Two open-topped boxes, for drives and battery, hang side by side under the beams of an outdoor robot, and both must be closed to IP65 between box and beam. From the axle's middle, x to the rear and y to the right, their flanges reach from x −189 to 189 at y ±200, and from x 191 to 414 at y −150 to 200; M8 screws pass at x ±173 with y ±120 and ±172, and at x 207 and 398 with y ±120 and 172, and the beams lie above y ±120. Foam 4 mm thick is squeezed to 2.66 against steel rings, 9 inside and 16 outside, at every screw; the wheels push up with 670 N at each of the four screws at x ±173, y ±120. Yearly need: 25.

Both flanges lie at one height and only 2 mm apart, so one plate closes both boxes. It is 603 × 400, the rectangle round the two, laser-cut from 5052 with fourteen 9 mm holes.

The wheels' load passes through the lid at the screws. A ring of 16 over 9 has 137 mm² of face, so 670 N press with 5 MPa. The screw itself presses far harder: a stainless M8 of class 70, tightened to 70 % of its yield, pulls with 0.7 × 450 × 36.6 = 11,500 N. Together they make 89 MPa, which the plate bears, as 5052-H32 yields at 160 or more.

Thickness is a matter of the seal. Between the two beams the screws stand 240 apart, and there the foam pushes the lid away with nothing else to hold it down. Stiffness grows with the cube of thickness, so 4.76 mm is about 16 times as stiff as 1.9 mm sheet. The plate has no folds, because the beams need a flat face above and the foam one below.

CAD program (build123d, mm):

```python
"""Chassis lid."""

from build123d import *

SIDES = (-1, 1)  # left, right
CUT = Mode.SUBTRACT
PLATE_3_16 = 4.76
CLEAR = {3: 3.4, 4: 4.5, 5: 5.5, 6: 6.6, 8: 9, 10: 11, 12: 13.5, 16: 16.3, 20: 20.5}  # clearance holes by thread
SPINE_Y = 120
BOX_X = 155
BOX_Y = 200
FLANGE = 34
FLANGE_HOLE = 18
BOX_CORNER_Y = 172  # outer flange bolts
TRAY_X0 = 225
TRAY_X1 = 380
BOX_HOLES = [(s * (BOX_X + FLANGE_HOLE), t * SPINE_Y) for s in SIDES for t in SIDES]
BOX_CORNER_HOLES = [(s * (BOX_X + FLANGE_HOLE), t * BOX_CORNER_Y) for s in SIDES for t in SIDES]
TRAY_HOLES = [(x, t * SPINE_Y) for x in (TRAY_X0 - FLANGE_HOLE, TRAY_X1 + FLANGE_HOLE) for t in SIDES]
TRAY_CORNER_HOLES = [(x, BOX_CORNER_Y) for x, y in TRAY_HOLES if y > 0]
LID_X0, LID_X1 = -BOX_X - FLANGE, TRAY_X1 + FLANGE


def slab(w, h, z0, z1, r=0, at=((0, 0),), on=Plane.XY, mode=Mode.ADD):
    """Extrudes rectangles from z0 to z1 above a plane."""
    with BuildSketch(on.offset(z0)) as outline:
        with Locations(*at):
            RectangleRounded(w, h, r) if r else Rectangle(w, h)
    extrude(outline.sketch, z1 - z0, mode=mode)


def rod(d, z0, z1, at=((0, 0),), on=Plane.XY, mode=Mode.ADD):
    """Extrudes circles from z0 to z1 above a plane."""
    with BuildSketch(on.offset(z0)) as outline:
        with Locations(*at):
            Circle(d / 2)
    extrude(outline.sketch, z1 - z0, mode=mode)


def bore(d, z0, z1, at=((0, 0),), on=Plane.XY):
    rod(d, z0, z1, at, on, CUT)


CORNER_HOLES = BOX_CORNER_HOLES + TRAY_CORNER_HOLES
LID_HOLES = BOX_HOLES + TRAY_HOLES + CORNER_HOLES
t = PLATE_3_16
hole = CLEAR[8]

with BuildPart() as blank:
    slab(LID_X1 - LID_X0, 2 * BOX_Y, 0, t, 4, [((LID_X0 + LID_X1) / 2, 0)])
    bore(hole, 0, t, LID_HOLES)

result = blank.part
```
